A motor's power lead, 7 mm thick, leaves a plastic hood through two walls. We need the piece that seals it there.

Datum: the front of the hood's foot, x inward, heights from the foot. The front wall runs from x = 0 to 1.4 and leans inward by 3 degrees; the inner wall runs from 3.9 to 5.3. Both have an arch 8.6 mm wide with a round top centred at height 4.8; below that each side spreads by 1 degree, and the arch is open at the foot, where a rubber gasket lies. Between the walls there is room 13 mm wide and 10.1 high. The lead's axis is also at 4.8.

A crimped ring behind the inner wall takes the main pull, but the seal must not creep out when the lead is moved. The hood is lowered over lead and seal together. Expect splashes and oil mist, and 50,000 pieces a year.

Rubber squeezed in both arches gives two seals in a row, so I mould one NBR piece that passes through both walls and is bonded to the sheath.

Its section is the arch itself, 9.1 mm wide, which is 0.25 mm of squeeze on each side. The flat foot lies on the gasket and closes the arches' open ends. The straight-sided shape lets the hood come down over it.

Between the walls it swells to a collar 12.6 mm wide and 9.9 high. The collar fills the space from 1.4 to 3.9, and its front leans with the wall. Shut in like that, the bush can move neither way. Its upper edges are rounded by 1.4.

A nose stands 1.2 mm out of the front wall. The bore is 7 mm, with about 1 mm of rubber round it at the arches.

CAD program (CadQuery, mm):

```python
"""Power bush. Bonded to the sheath and squeezed in both of the hood's arches; its collar is shut in between front wall and bulkhead."""

from math import radians, tan
import cadquery as cq

DRAFT = 1
LEAD_D = 7
HOOD_DRAFT = 3
HOOD_EDGE = 1.4
HOOD_WALL = 1.4
BULKHEAD_X = 3.9  # the inner wall
GRIP_W, GRIP_H, GRIP_NOSE = 8.6, 4.8, 1.2
GRIP_COLLAR_W = 12.6
GRIP_COLLAR_H = 9.9
GRIP_SQUEEZE = 0.25
GRIP_L = BULKHEAD_X + HOOD_WALL


def lean(height, angle):
    return height * tan(radians(angle))


def arch(x, width, height):
    """A round-topped section across the power lead."""
    return (
        cq.Workplane("YZ", origin=(x, 0, 0))
        .moveTo(width / 2, GRIP_H)
        .threePointArc((0, GRIP_H + width / 2), (-width / 2, GRIP_H))
        .lineTo(-width / 2 - lean(GRIP_H, DRAFT), GRIP_H - height)
        .lineTo(width / 2 + lean(GRIP_H, DRAFT), GRIP_H - height)
        .close()
    )


collar = (
    cq.Workplane("XZ")
    .polyline([
        (HOOD_WALL, 0),
        (BULKHEAD_X, 0),
        (BULKHEAD_X, GRIP_COLLAR_H),
        (HOOD_WALL + lean(GRIP_COLLAR_H, HOOD_DRAFT), GRIP_COLLAR_H),
    ])
    .close()
    .extrude(GRIP_COLLAR_W / 2, both=True)
    .edges(">Z and |X")
    .fillet(HOOD_EDGE)
)

lead = cq.Workplane("YZ").center(0, GRIP_H).circle(LEAD_D / 2).extrude(GRIP_L, both=True)

bush = (
    arch(-GRIP_NOSE, GRIP_W + 2 * GRIP_SQUEEZE, GRIP_H)
    .extrude(GRIP_NOSE + GRIP_L)
    .union(collar)
    .cut(lead)
)

result = bush
```
